- Base of a crane magnet for 5,000 kg of plate. It joins the poles magnetically and carries the housing. 30 a year.
- Datum: centre of the pole face, z up, mm.
- Twelve poles, 130 square, four by four at 155 pitch without corners, with 25 gaps all round for side magnets.
- Behind each 30 thick pole: a magnet 122 × 40 that sends 14.2 mWb into this part; an M12 screw ending at z 86; two 12 mm dowels, 40 either side in y, ending at z 100; a 4 × 4 coil peg, 82 from the pole's centre towards the nearest (±155, ±155).
- Deck at z 100: lugs out to radius 418, pulling 24 kN each; M20 gland at (0, −155); M6 studs at (±180, −195) and (±180, 185); M6 earth screws at (−125, −255), (−55, −228), (10, −280), (30, −240); 3 mm rivets at (±37, −400).
- Dust and splashes; 950 wide at most.

Poles, magnets and gaps need a cross-shaped pocket, 645 mm long and 335 mm wide in each arm and 70 mm deep. Cut from solid, that is 176 kg of chips, so the disc is sand-cast in steel with the pocket in it. Deck, rim, pocket and holes are then machined to size. The pole face keeps 0.4 mm until the poles are potted, and is then ground to size together with them.

The deck height leaves 30 mm of yoke. An outer magnet's flux runs through it to two neighbours at 14.2 mWb / (2 × 155 × 30 mm²) = 1.53 T, below saturation. The M12 threads are 19 mm deep in holes of 22 mm, so 8 mm of steel keeps water out.

The 860 mm rim, with its 2 mm chamfer, leaves 10 mm of flat deck outside the lugs for their welds. The pole face is 770 mm across and stands 20 mm proud; the pocket's corners reach radius 359 mm, which leaves at least 23 mm of flat frame. Dowel holes go right through, for pressing from the deck. Four of them are sunk 5 mm at both ends for the screws that hold the disc on the mill.

The part in FreeCAD (millimetres):

```python
"""Disc."""

import math
import FreeCAD as App
import Part
from FreeCAD import Vector

UP = Vector(0, 0, 1)
DOWN = Vector(0, 0, -1)


def corners(x, y):
    return [(-x, -y), (x, -y), (x, y), (-x, y)]


DISC_D, DISC_H, DISC_CHAMFER = 860, 100, 2
FACE_D, FACE_H = 770, 20  # raised pole face
RIM_HOLE_D, RIM_HOLE_DEPTH, RIM_HOLE_Z = 10, 20, 81
POLE, POLE_H, POLE_PITCH, POLE_ROWS = 130, 30, 155, 4
POLE_SCREW = 12
POLE_TAP_DEPTH, POLE_DRILL_DEPTH = 19, 22  # blind in the yoke, so that neither resin nor water gets through
DOWEL_D = 12
DOWEL_PITCH = 80
LEAD_IN = 0.8
POLE_GAP = POLE_PITCH - POLE
ALNICO_H = 40
BOBBIN_H = 39.5
PEG_Y = 82
PEG_HOLE = 4.5
PEG_HOLE_DEPTH = 6
LEAD_THREAD = 20
LEAD_DRILL = 18.5
LEAD_TAP_DEPTH = 13
LEADS_AT = (0, -POLE_PITCH)
POCKET_H, POCKET_R = POLE_H + ALNICO_H, 12
POCKET_LONG = POLE_ROWS * POLE_PITCH + POLE_GAP
POCKET_SHORT = POCKET_LONG - 2 * POLE_PITCH
BOBBIN_Z = POCKET_H - BOBBIN_H
ROWS = [(k - (POLE_ROWS - 1) / 2) * POLE_PITCH for k in range(POLE_ROWS)]
POLES = [(x, y) for y in ROWS for x in ROWS if min(abs(x), abs(y)) < ROWS[-1]]
POLE_DOWELS = [(0, s * DOWEL_PITCH / 2) for s in (-1, 1)]
DOWELS = [(x + i, y + j) for x, y in POLES for i, j in POLE_DOWELS]
HOLD_DOWNS, HOLD_DOWN_D, HOLD_DOWN_DEPTH = corners(ROWS[2], ROWS[3] + DOWEL_PITCH / 2), 18, 5  # four dowel holes are sunk on both sides for the mill's screws
COIL_PLACES = {(x, y): App.Placement(Vector(x, y, BOBBIN_Z), App.Rotation(UP, math.degrees(math.atan2(x - math.copysign(POLE_PITCH, x), math.copysign(POLE_PITCH, y) - y))))
               for x, y in POLES}  # the three pegs of a quarter lie towards one point, 155 from both axes
PEGS = [(place.multVec(Vector(0, PEG_Y, 0)).x, place.multVec(Vector(0, PEG_Y, 0)).y) for place in COIL_PLACES.values()]
RATING_Y = -400
RIVET_PITCH = 74
RIVET_DEPTH = 10
RIVET_DRILL = 3.1
MOUNT_THREAD = 6
MOUNT_TAP_DEPTH = 20
MOUNT_DRILL_DEPTH = 23
MOUNTS = [(x, y) for y in (-195, 185) for x in (-180, 180)]
EARTH_TAPS = [(-125, -255), (-55, -228), (10, -280), (30, -240)]
TAP_DRILL = {3: 2.5, 4: 3.3, 6: 5, 8: 6.8, 12: 10.2, 18: 17}
RIVETS = [(s * RIVET_PITCH / 2, RATING_Y) for s in (-1, 1)]


def rounded_box(length, width):
    box = Part.makeBox(length, width, POCKET_H, Vector(-length / 2, -width / 2, 0))
    return box.makeFillet(POCKET_R, [e for e in box.Edges if e.BoundBox.ZLength > POCKET_H / 2])


def holes(places, z, direction, diameter, depth):
    return [Part.makeCylinder(diameter / 2, depth, Vector(x, y, z), direction) for x, y in places]


def lead_ins(places, z, direction, diameter):
    return [Part.makeCone(diameter / 2 + LEAD_IN, diameter / 2, LEAD_IN, Vector(x, y, z), direction) for x, y in places]


profile = [
    (0, 0),
    (FACE_D / 2 - DISC_CHAMFER, 0),
    (FACE_D / 2, DISC_CHAMFER),
    (FACE_D / 2, FACE_H),
    (DISC_D / 2 - DISC_CHAMFER, FACE_H),
    (DISC_D / 2, FACE_H + DISC_CHAMFER),
    (DISC_D / 2, DISC_H - DISC_CHAMFER),
    (DISC_D / 2 - DISC_CHAMFER, DISC_H),
    (0, DISC_H),
    (0, 0),
]
disc = Part.Face(Part.makePolygon([Vector(r, 0, z) for r, z in profile])).revolve(Vector(0, 0, 0), UP, 360)

pocket = rounded_box(POCKET_LONG, POCKET_SHORT).fuse(rounded_box(POCKET_SHORT, POCKET_LONG)).removeSplitter()
disc = disc.cut(pocket)

# in the pocket's floor
disc = disc.cut(holes(POLES, POCKET_H, UP, POLE_SCREW, POLE_TAP_DEPTH) + lead_ins(POLES, POCKET_H, UP, POLE_SCREW))
disc = disc.cut(holes(POLES, POCKET_H, UP, TAP_DRILL[POLE_SCREW], POLE_DRILL_DEPTH))
disc = disc.cut(holes(PEGS, POCKET_H, UP, PEG_HOLE, PEG_HOLE_DEPTH))

disc = disc.cut(holes(DOWELS, DISC_H, DOWN, DOWEL_D, DISC_H) + lead_ins(DOWELS, DISC_H, DOWN, DOWEL_D))
disc = disc.cut(holes([LEADS_AT], DISC_H, DOWN, LEAD_DRILL, DISC_H))
disc = disc.cut(holes([LEADS_AT], DISC_H, DOWN, LEAD_THREAD, LEAD_TAP_DEPTH))
disc = disc.cut(holes(MOUNTS + EARTH_TAPS, DISC_H, DOWN, MOUNT_THREAD, MOUNT_TAP_DEPTH))
disc = disc.cut(holes(MOUNTS + EARTH_TAPS, DISC_H, DOWN, TAP_DRILL[MOUNT_THREAD], MOUNT_DRILL_DEPTH))
disc = disc.cut(holes(RIVETS, DISC_H, DOWN, RIVET_DRILL, RIVET_DEPTH))

for z, direction in ((DISC_H, DOWN), (POCKET_H, UP)):
    disc = disc.cut(holes(HOLD_DOWNS, z, direction, HOLD_DOWN_D, HOLD_DOWN_DEPTH))
    floor = z + direction.z * HOLD_DOWN_DEPTH
    disc = disc.cut([Part.makeCone(HOLD_DOWN_D / 2, 0, 0.3 * HOLD_DOWN_D, Vector(x, y, floor), direction)
                     for x, y in HOLD_DOWNS])  # the drill's point

disc = disc.cut(Part.makeCylinder(RIM_HOLE_D / 2, RIM_HOLE_DEPTH, Vector(0, -DISC_D / 2, RIM_HOLE_Z), Vector(0, 1, 0)))

result = disc.removeSplitter()
Part.show(result)
```
